This part carries a robot arm on its welded frame and passes through a plastic lid, which must take no load. Heights are from the frame's machined seat, Ø194 mm. The seat has four M8 threads on a Ø170 mm circle at 0, 90, 180 and 270°, and two Ø8 mm dowels on the same circle at 225 and 315°.

The lid's top is at 39.2 mm, with a Ø128 mm hole; a 5 mm high V-ring for a Ø122 mm shaft seals there. Above it comes the arm's first joint, with a Ø112 mm cup, Ø122 outside and 25 mm deep, with 5 mm high screw heads on its floor. Eight radial M5 screws hold it, 9.5 mm from its mouth and evenly spaced from 22.5°, and a 3 mm pin at 0° and 58.5 mm radius sets its angle.

The arm tilts the part with 385 N m and twists it with up to 480 N m. A cable bundle runs up the middle. We build 60 a year.

Everything but the holes is round, so the foot is turned from 6061 bar and then drilled and slotted on the mill.

The flange is Ø190 × 14 mm. On the Ø170 circle, 385 N m pulls the farthest bolt with 385 / 0.17 = 2.3 kN, which is modest for M8. One dowel enters an 8.04 mm hole and the other an 11 mm slot along the line between them. Spacing errors then cannot jam the foot, yet its angle is fixed.

The Ø122 neck fits the V-ring and leaves 3 mm all round in the lid's hole. The shoulder is 44.5 mm above the seat, just clear of the ring's top at 44.2 mm.

The spigot is 19 mm long, which leaves 1 mm to the screw heads in the cup, and has 0.06 mm of play. Its 8 mm wall is there for the M5 threads: at Ø112/96 mm, bending gives only about 6 MPa. The Ø96 bore leaves the cables free.

CAD program (FreeCAD, mm):

```python
"""Foot. z = 0 is the shoulder that meets the cup's mouth; the frame's seat is at z = -44.5."""

import math

import FreeCAD as App
import Part
from FreeCAD import Vector

DOWN = Vector(0, 0, -1)
CLEARANCE = {3: 3.4, 4: 4.5, 5: 5.5, 6: 6.6, 8: 9, 10: 11}
LEAD_IN = 0.5
SHOULDER_Z = 912
CUP_WALL = 5
PIN_D = 3
PIN_HOLE = 4.5


class LARGE:
    d, play, length, wall, screw, count, cup = 112, 0.06, 19, 8, 5, 8, 25


class JOINT_32:
    """The sizes of a joint, with the places along its axis that follow from them."""
    hub, flange = 64, 10
    hat, race, ring = 5, 27, 20
    gear_length = hat + race + 1 + ring
    rim = gear_length + flange + LARGE.cup


FOOT_D, FOOT_T, FOOT_CIRCLE, FOOT_Z = 190, 14, 170, SHOULDER_Z - JOINT_32.hub - JOINT_32.rim  # four M8 and two dowels of 8
FOOT_NECK = LARGE.d + 2 * CUP_WALL
FOOT_BOLT_ANGLES = (0, 90, 180, 270)
FOOT_DOWEL_ANGLES = (225, 315)
DOWEL_HOLE, DOWEL_SLOT, FOOT_SEAT_DEPTH = 8.04, 11, 0.5  # one dowel enters a hole, the other a slot; the seat is milled after welding
BOX_TOP = 742
FOAM_GAP = 4
LID_Z = BOX_TOP + FOAM_GAP
LID_BEAD = 5
LID_SPACER = 35
ARM_PLATE_T = 8
POST_TOP = LID_Z + LID_BEAD - LID_SPACER - ARM_PLATE_T
FOOT_H = FOOT_Z - POST_TOP - ARM_PLATE_T + FOOT_SEAT_DEPTH


def chamfered(points):
    """A closed half section through (diameter, z) or (diameter, z, chamfer), with the chamfers cut."""
    out = []
    for k, (d, z, *size) in enumerate(points):
        for other in (points[k - 1], points[(k + 1) % len(points)]) if size else ():
            way = Vector((other[0] - d) / 2, 0, other[1] - z).normalize() * size[0]
            out.append((d + 2 * way.x, z + way.z))
        out += [] if size else [(d, z)]
    return out


def section(points):
    """That half section as a face to revolve."""
    corners = [Vector(d / 2, 0, z) for d, z in chamfered(points)]
    return Part.Face(Part.makePolygon(corners + corners[:1]))


def polar(d, z, angle):
    a = math.radians(angle)
    return Vector(d / 2 * math.cos(a), d / 2 * math.sin(a), z)


def around(d, z, angles):
    """Places on a bolt circle, each with the way to drill: down the axis."""
    return [(polar(d, z, a), DOWN) for a in angles]


def spaced(count):
    return [360 / count * (k + 0.5) for k in range(count)]


def radial(d, z, angles):
    """Places on a cylinder, each with the way to drill: inward."""
    return [(polar(d, z, a), polar(2, 0, a + 180)) for a in angles]


def holes(places, d, depth):
    return [Part.makeCylinder(d / 2, depth, point, way) for point, way in places]


def slot_hole(center, length, width, depth):
    """A slot along x, cut down from its center."""
    r, x = width / 2, (length - width) / 2
    a, b = center + Vector(-x, -r, 0), center + Vector(x, -r, 0)
    c, d = center + Vector(x, r, 0), center + Vector(-x, r, 0)
    outline = Part.Wire([
        Part.LineSegment(a, b).toShape(),
        Part.Arc(b, center + Vector(x + r, 0, 0), c).toShape(),
        Part.LineSegment(c, d).toShape(),
        Part.Arc(d, center + Vector(-x - r, 0, 0), a).toShape(),
    ])
    return Part.Face(outline).extrude(DOWN * depth)


def spigot_screws(fit, d):
    return radial(d, fit.length / 2, spaced(fit.count))


def pin_place(fit):
    return Vector(fit.d / 2 + CUP_WALL / 2, 0, 0), DOWN


def spigot_holes(fit):
    """Tapped holes round a spigot that stands on z = 0, and the reamed hole of its locating pin."""
    return holes(spigot_screws(fit, fit.d), fit.screw, fit.wall + 1) + holes([pin_place(fit)], PIN_D, PIN_HOLE)


def spigot_profile(fit, z, way=1):
    """From the shoulder at z over the tip to the bore."""
    return [(fit.d - fit.play, z), (fit.d - fit.play, z + way * fit.length, LEAD_IN), (fit.d - 2 * fit.wall, z + way * fit.length, LEAD_IN)]


def foot_profile():
    """A flange on the arm plate, a neck through the lid, and the spigot of the base joint."""
    return [(FOOT_D, -FOOT_H, LEAD_IN), (FOOT_D, FOOT_T - FOOT_H, 1), (FOOT_NECK, FOOT_T - FOOT_H, 3), (FOOT_NECK, 0, 0.3), *spigot_profile(LARGE, 0), (LARGE.d - 2 * LARGE.wall, -FOOT_H, LEAD_IN)]


def foot_holes(angles):
    return around(FOOT_CIRCLE, FOOT_T - FOOT_H, angles)


foot = section(foot_profile()).revolve(Vector(0, 0, 0), Vector(0, 0, 1), 360)
cuts = holes(foot_holes(FOOT_BOLT_ANGLES), CLEARANCE[8], FOOT_T)
dowel, slot = foot_holes(FOOT_DOWEL_ANGLES)
cuts += holes([dowel], DOWEL_HOLE, FOOT_T)
cuts.append(slot_hole(slot[0], DOWEL_SLOT, DOWEL_HOLE, FOOT_T))
cuts += spigot_holes(LARGE)

result = foot.cut(cuts)
Part.show(result)
```
